A laser scanner steers an indoor robot. It has to sit at a set height above the chassis plate, yet be changed from below. Datum: the plate's underside and the scanner's axis.
- Scanner: 130 g, base 50 mm square, four M3 threads on a 40 mm square. Its base lies 33.5 mm above the datum and must be level.
- The plate has a window 76 mm wide round the axis, open in front and ending 31 mm behind the axis. Beside it are four M4 threads, 94 mm apart across and 30 mm along.
- In front, the plate ends 25 mm from the axis.
- A camera's lead, 3.5 mm thick, crosses the window from front to back, 16 mm to one side of the axis and 8.6 mm above the datum. It plugs into the computer above, as the scanner's Ethernet lead does. The scanner's supply lead plugs into the power board behind the computer.
- Scanner and bracket go up through the window together, and the screws are driven from below.
- Loads: bumps from floor joints only.
- 200 a year, in a dry bay that is open underneath.

Because the unit leaves downward, the feet must lie under the plate while the scanner stands above it. A hat section does both: feet against the underside, walls up through the window, and a flat top at 33.5 mm. It is 69.8 mm over the walls, so 3.1 mm stay free on each side of the window. The camera's lead runs between the walls, and the flat top would meet it after 21 mm on the way down. So that lead must be unplugged at the computer before the scanner is changed, like the scanner's own two at the computer and the power board.

It is laser-cut from 1.9 mm steel and bent four times. The scanner weighs 130 g, so stiffness comes easily. The length of 48 mm keeps the feet 1 mm inside the plate's front edge.

Four bends add up their errors across the feet, so the foot holes are 5.2 mm for M4 screws. The scanner's holes are all in one flat face and need only the usual 3.4 mm. Zinc plating covers the cut edges, since the bay is open below.

The model, in build123d:

```python
"""Scanner bracket. Carries the scanner, and goes up through the chassis with it.

The scanner's axis is x = y = 0. The feet stand on z = 0, so the plate's underside is at z = 1.9.
"""

from build123d import *

SIDES = (1, -1)
SHEET = 1.9
BEND_R = 2
CLEAR = {3: 3.4, 4: 4.5, 5: 5.5, 6: 6.6, 8: 9}  # clearance holes, ISO 273 medium
BRACKET_HOLE = 5.2  # for M4, with room for the bends to stray
CHASSIS_Z = 70
SCAN_Z = 145.5
SCANNER_PLANE = 42
SCANNER_PITCH = 40
SCANNER_Z = SCAN_Z - SCANNER_PLANE
MOUNT_TOP, MOUNT_FEET, MOUNT_L, MOUNT_SCREWS = 66, 112, 48, (94, 30)
MOUNT_Z = CHASSIS_Z - SHEET


def grid(dx, dy, middle=(0, 0), turn=0):
    """The corners of a rectangle of holes; with dy = 0, a pair."""
    offsets = [Vector(sx * dx / 2, sy * dy / 2).rotate(Axis.Z, turn) for sy in (SIDES if dy else (0,)) for sx in SIDES]
    return [(middle[0] + v.X, middle[1] + v.Y) for v in offsets]


def bent(points, t, r):
    """The section of a bent strip about its middle line."""
    with BuildSketch() as section:
        with BuildLine():
            FilletPolyline(*points, radius=r + t / 2)
        trace(line_width=t)
    return section.sketch


def hat(inside, height, across, t=SHEET):
    """The section of a hat bracket that stands on y = 0; inside and height are clear sizes."""
    half = [(across / 2, t / 2), ((inside + t) / 2, t / 2), ((inside + t) / 2, height + t / 2)]
    return bent(half + [(-x, y) for x, y in reversed(half)], t, BEND_R)


top = SCANNER_Z - MOUNT_Z
with BuildPart() as bracket:
    with BuildSketch(Plane.XZ):
        add(hat(MOUNT_TOP, top - SHEET, MOUNT_FEET))
    extrude(amount=MOUNT_L / 2, both=True)
    with Locations(*grid(*MOUNT_SCREWS)):
        Hole(BRACKET_HOLE / 2)
    with Locations(*grid(SCANNER_PITCH, SCANNER_PITCH)):
        Hole(CLEAR[3] / 2)

result = bracket.part
```
